Wanted, 60 times a year: the moving blade of a guillotine shear for mild steel of 450 MPa, up to 8 mm thick and 2500 mm wide, which passes the fixed blade at a gap of 0.1 mm or more. The beam that carries it has a seat 2670 mm long, with a rear wall 20 mm behind the cutting face and a shoulder 80 mm above the cutting edge that reaches 17 mm forward from that wall; M12 threads lie 40 mm above the edge at 0, ±256, ±512, ±768, ±984 and ±1160 mm from mid-length. At 2° of slope the cut presses up with 330 kN over about 229 mm of edge, and a worn edge should be renewed by turning the blade, then by regrinding.

The blade is a plain bar, 2600 × 80 × 20 mm, so it overlaps the widest sheet by 50 mm at each end. Its holes are symmetrical about mid-length and mid-height and countersunk on both faces. It can therefore be turned end for end and back to front, and all four long edges serve.

D2 tool steel keeps its edge in abrasive, scaly plate. The bar is milled and countersunk soft, hardened, then ground square.

The screw heads lie 1.5 mm below the face. Flush heads would have no margin at a 0.1 mm gap, and this depth also allows 1 mm of regrinding. Each countersink is 30 mm across, which leaves 25 mm of steel to either edge.

The shoulder, not the screws, takes the cut: 330 kN over 229 × 17 mm is about 85 MPa on the blade's upper side.

CAD program (build123d, mm):

```python
"""Upper blade.

The origin is the bar's centre; x runs along it, y to the rear and z up. The cutting edge is at y = -10, z = -40.
"""

from build123d import *

X = Vector(1, 0, 0)
Y = Vector(0, 1, 0)
SIDES = (-1, 1)  # front, rear


def row(count, pitch, middle=0):
    """Evenly spaced places about a middle."""
    return [middle + pitch * (k - (count - 1) / 2) for k in range(count)]


BLADE_L = 2600
BLADE_H = 80
BLADE_T = 20
UPPER_BLADE_XS = [-1160, -984, *row(7, 256), 984, 1160]  # midway between the hold-downs, where a key reaches them
BLADE_SUNK = 1.5  # the screws' heads lie this far under the faces that pass each other, which leaves 1 for regrinding
CLEAR = {3: 3.4, 4: 4.5, 5: 5.5, 6: 6.6, 8: 9, 10: 11, 12: 13.5, 16: 17.5, 20: 22}
UPRIGHT = (Align.CENTER, Align.CENTER, Align.MIN)
CUT = Mode.SUBTRACT


def toward(at, way, across=None):
    """A place whose z points along way, and its x along across."""
    way = Vector(way).normalized()
    across = across or (Y if abs(way.X) > 0.9 else X - way * way.X)
    return Plane(at, x_dir=across, z_dir=way).location


def boss(places, way, diameter, length, mode=Mode.ADD):
    with Locations(*[toward(at, way) for at in places]):
        Cylinder(diameter / 2, length, align=UPRIGHT, mode=mode)


def drill(places, way, diameter, depth):
    boss(places, way, diameter, depth, CUT)


def countersink(places, way, size, depth, sunk=0):
    """For ISO 10642 heads, flush or sunk."""
    drill(places, way, CLEAR[size], depth)
    with Locations(*[toward(at, way) for at in places]):
        Cone(1.12 * size + sunk, size / 2, 0.62 * size + sunk, align=UPRIGHT, mode=CUT)


places = UPPER_BLADE_XS

with BuildPart() as bar:
    Box(BLADE_L, BLADE_T, BLADE_H)
    for s in SIDES:
        countersink([(x, s * BLADE_T / 2, 0) for x in places], Y * -s, 12, BLADE_T / 2, BLADE_SUNK)

result = bar.part
```
